A laser scanning head is closed at the front by a plate that also carries its lens.

Datum: centre of the head's front face, x across, y down.

- The face is 94 × 140 mm. Its opening, 62 × 78 mm, is centred at (4, −17) and ringed by a foam seal 4 mm wide in a rebate.
- The plate must meet the housing metal to metal, since the lens's distance depends on it.
- The lens sits at (4, −32). It has a shoulder 56 mm across with a thin gasket under it, and an M39 × 1 thread that reaches 16 mm back from the plate's front. A lock ring 4 mm thick goes on from behind.
- An 8 mm warning lamp sits at (27, 14). It has an M8 × 0.75 thread and no nut.
- Nothing may catch on the front. Fume and spray outside.
- 300 a year.

Flatness matters more than strength, as lens and window weigh little. The plate is milled from 6061, 6 mm thick, to the full 94 × 140 mm outline.

The lens hole is plain, 39.08 mm, and not threaded. The shoulder in front and the lock ring behind clamp the plate between them, so the lens comes out without turning in soft threads. Behind the plate 10 mm of its thread remains for the 4 mm ring.

Four M3 screws stand at ±26 and ±64 mm, outside the foam ring, so their holes don't pass through the seal. Their heads sink 3.2 mm and end below the surface. That leaves 2.8 mm of metal under them; in a 4 mm plate it would be 0.8.

The lamp screws into the plate, as it has no nut. Its hole is drawn plain at 8 mm, the size of the thread; it must be drilled 7.25 mm and tapped M8 × 0.75, or nothing holds the lamp.

The model, in FreeCAD:

```python
"""Front plate. The centre of the head's front face, on which the plate lies, is at (57, 0, 152) here, and the plate's own front at z = 158; y points down and z out of the front."""

import FreeCAD as App
import Part
from FreeCAD import Vector


def grid(w, h, at=(0, 0)):
    return [(at[0] + i * w / 2, at[1] + j * h / 2) for i, j in ((-1, -1), (1, -1), (1, 1), (-1, 1))]


CLEAR_D = {3: 3.4, 4: 4.5, 5: 5.5, 6: 6.6, 8: 9, 10: 11, 12: 13.5}
SINK_D = {3: 6.5, 4: 8, 5: 10, 6: 11, 8: 15, 10: 18, 12: 20}


def holes(d, grip, seat, spots, above):
    """Clearance holes, counterbored from that far above the seat. seat: the height of the plane under the screws' heads. grip: from there to the tapped face."""
    cutters = []
    for x, y in spots:
        cutters.append(Part.makeCylinder(CLEAR_D[d] / 2, grip + 0.1 + above, Vector(x, y, seat - grip - 0.1)))
        cutters.append(Part.makeCylinder(SINK_D[d] / 2, above, Vector(x, y, seat)))
    return cutters


PLAY = 0.04
ADAPTER_T = 10
HEAD_W = 94
HEAD_H = 140
HEAD_Z = (-122, 158)
FRONT_PLATE_T = 6
HEAD_CORNER = 1.5
HEAD_FRONT = HEAD_Z[1] - FRONT_PLATE_T
FRONT_PLATE_BOLTS = grid(52, 128, (ADAPTER_T + HEAD_W / 2, 0))
LENS_AT = (61, -32)
LAMP_AT = (84, 14)
LAMP_D = 8
OBJECTIVE_MOUNT = 39

plate = Part.makeBox(HEAD_W, HEAD_H, FRONT_PLATE_T, Vector(ADAPTER_T, -HEAD_H / 2, HEAD_FRONT))
corners = [e for e in plate.Edges if e.BoundBox.ZLength > FRONT_PLATE_T / 2]
plate = plate.makeFillet(HEAD_CORNER, corners)

cutters = [
    Part.makeCylinder((OBJECTIVE_MOUNT + 2 * PLAY) / 2, FRONT_PLATE_T + 2, Vector(*LENS_AT, HEAD_FRONT - 1)),
    Part.makeCylinder(LAMP_D / 2, FRONT_PLATE_T + 2, Vector(*LAMP_AT, HEAD_FRONT - 1)),
]
cutters += holes(3, FRONT_PLATE_T - 3.2, HEAD_Z[1] - 3.2, FRONT_PLATE_BOLTS, FRONT_PLATE_T)
for cutter in cutters:
    plate = plate.cut(cutter)

result = plate.removeSplitter()
Part.show(result)
```
